A robot's pedestal is a 250 mm square box column, 447 mm tall, between a floor plate 500 mm square and a top plate 384 mm square. The top plate overhangs the column by 67 mm, and the robot's bolts, on a 260 mm square, pull on it just outside the column. We need a stiffener for the middle of each side of the column, to prop that overhang and spread the load on the floor plate.

Measure from the pedestal's vertical axis and the floor plate's upper face: column face at 125 mm, top plate's underside at 447 mm, its edge at 192 mm, floor plate's edge at 250 mm. All joints are welded.

The arm tips the top plate with up to 2.5 kN m, in either sense. Each pedestal takes four, so 1,600 a year.

Tipping puts 2,500 / 0.26 = 9.6 kN on one side of the top plate. If one rib took all of it, its narrowest section, 67 by 8 mm at the top, would see 18 MPa.

The thickness therefore follows from the free edge. At the foot the rib stands 97 mm out from the column, about 12 times its 8 mm, which is stocky enough not to buckle at this stress.

The foot reaches 222 mm from the axis to widen the stand on the floor plate, which still projects 28 mm beyond it. Over the top 85 mm the outer edge slants in to 192 mm, so the rib ends flush with the top plate's edge.

S235 suits the welds to column and plates. The outline is five straight cuts by laser from 8 mm sheet, with no bend and no holes, and the same piece serves all four sides.

The part in CadQuery (millimetres):

```python
"""Rib."""

import cadquery as cq

COLUMN_H = 447

TOP_W = 384
COLUMN_W = 250
RIB_T, RIB_REACH, RIB_SLANT = 8, 222, 85

result = (
    cq.Workplane("XZ")
    .polyline([
        (COLUMN_W / 2, 0),
        (RIB_REACH, 0),
        (RIB_REACH, COLUMN_H - RIB_SLANT),
        (TOP_W / 2, COLUMN_H),
        (COLUMN_W / 2, COLUMN_H),
    ])
    .close()
    .extrude(RIB_T / 2, both=True)
)
```
